- The deck closes the base of a bench drying cabinet and carries its chamber.
- Datum: x from mid-width, y back from the base's front, z from the plane on which the chamber stands.
- Base: side walls' inner faces at x ±149, rear wall's at y 379. A front ledge, 14 mm deep, ends at x ±146.8 and has its top at z -1. Corner tabs reach 10 mm in from front and rear.
- Base screws, M3: from above at x -116, -40, 20, 116, y 8; from outside at z -16, on the sides at y 82 and 318, on the rear at x ±85.
- Chamber floor: 2.9 mm screws from below at x ±137, y 125 and 275.
- Dryer: its 232 x 88 mm flange, centred at y 112, lies level with the deck and is fitted from below afterwards.
- Mains parts lie underneath; an M4 earth stud goes at (-60, 300).
- Load: 24 kg of ware and at most 11 kg of cabinet, 343 N.
- 2,000 a year; wiped with water and detergent.

A flat plate must carry up to 343 N round a large opening, and be screwed to walls that are reached only from outside. I punch it from 1 mm DC01 steel, bend it at 1 mm inside radius, press the clinch nuts and the earth stud into the bare steel, and powder coat it, with their threads and the earth point masked.

- Flanges 22 mm deep run down both sides and the rear. They stiffen the plate and hold clinch nuts in 4.2 mm holes, so the outside screws need no spanner behind them.
- The flanges stand 0.3 mm inside the base's walls, so the deck drops in.
- The front edge stays flat to lie on the ledge.
- The side flanges begin and end 11 mm from the base's front and rear, which clears the 10 mm corner tabs.
- The window is 236 x 92 mm, 2 mm clear of the dryer's flange all round. About 30 mm of plate remains on each side of it, with room for the two front floor screws.

The part in CadQuery (millimetres):

```python
"""Deck."""

import cadquery as cq

WIDTH = 300
DEPTH = 380
DECK_Z = 132
M3_CLEAR = 3.4
M3_CLINCH = 4.2
MID_Y = 200                             # middle of the chamber
RIM = (274, 310)
LUG_PITCH = 50
SIDE_LUGS = [(s * RIM[0] / 2, i * LUG_PITCH) for s in (-1, 1) for i in (-1.5, -0.5, 0.5, 1.5)]
FLOOR_SCREWS = [(x, MID_Y + y) for x, y in SIDE_LUGS if abs(y) > LUG_PITCH]
SHEET_T = 1
BEND = 2 * SHEET_T                      # outside radius
TAB_L = 10
LEDGE_SCREWS = [(x, 8) for x in (-116, -40, 20, 116)]
SIDE_SCREW_Y, SIDE_SCREW_Z = (MID_Y - 118, MID_Y + 118), 116
REAR_SCREW_X = 85
DECK_FLANGE, DECK_NOTCH, DECK_PLAY = 22, (146, TAB_L + 1), 0.3
DECK_X, DECK_END = WIDTH / 2 - SHEET_T - DECK_PLAY, DEPTH - SHEET_T - DECK_PLAY     # outside of its flanges
DECK_STUD = (-60, 300)
DUCT_Y = 112
DUCT = (196, 52)
DUCT_FLANGE = 18
DECK_WINDOW = (DUCT[0] + 2 * DUCT_FLANGE + 4, DUCT[1] + 2 * DUCT_FLANGE + 4)

SIDE_NUTS = [(y, SIDE_SCREW_Z - DECK_Z) for y in SIDE_SCREW_Y]
REAR_NUTS = [(s * REAR_SCREW_X, SIDE_SCREW_Z - DECK_Z) for s in (-1, 1)]

# top sheet with the side flanges
channel = (
    cq.Workplane("XZ", origin=(0, DECK_NOTCH[1], 0))
    .moveTo(-DECK_X, -DECK_FLANGE)
    .vLineTo(-BEND)
    .tangentArcPoint((BEND, BEND))
    .hLineTo(DECK_X - BEND)
    .tangentArcPoint((BEND, -BEND))
    .vLineTo(-DECK_FLANGE)
    .hLine(-SHEET_T)
    .vLineTo(-BEND)
    .tangentArcPoint((SHEET_T - BEND, BEND - SHEET_T))
    .hLineTo(BEND - DECK_X)
    .tangentArcPoint((SHEET_T - BEND, SHEET_T - BEND))
    .vLineTo(-DECK_FLANGE)
    .close()
    .extrude(2 * DECK_NOTCH[1] - DEPTH)
)

# front tongue and rear flange, between the notches
strip = (
    cq.Workplane("YZ")
    .moveTo(BEND, 0)
    .hLineTo(DECK_END - BEND)
    .tangentArcPoint((BEND, -BEND))
    .vLineTo(-DECK_FLANGE)
    .hLine(-SHEET_T)
    .vLineTo(-BEND)
    .tangentArcPoint((SHEET_T - BEND, BEND - SHEET_T))
    .hLineTo(BEND)
    .close()
    .extrude(DECK_NOTCH[0], both=True)
)

window = cq.Workplane("XY").center(0, DUCT_Y).rect(*DECK_WINDOW).extrude(-SHEET_T)
screws = cq.Workplane("XY").pushPoints(LEDGE_SCREWS + FLOOR_SCREWS).circle(M3_CLEAR / 2).extrude(-SHEET_T)
stud = cq.Workplane("XY").center(*DECK_STUD).circle(4 / 2).extrude(-SHEET_T)
side_nuts = cq.Workplane("YZ").pushPoints(SIDE_NUTS).circle(M3_CLINCH / 2).extrude(DECK_X, both=True)
rear_nuts = (
    cq.Workplane("XZ", origin=(0, DECK_END, 0))
    .pushPoints(REAR_NUTS)
    .circle(M3_CLINCH / 2)
    .extrude(SHEET_T)
)

deck = channel.union(strip).cut(window).cut(screws).cut(stud).cut(side_nuts).cut(rear_nuts)

result = deck
```
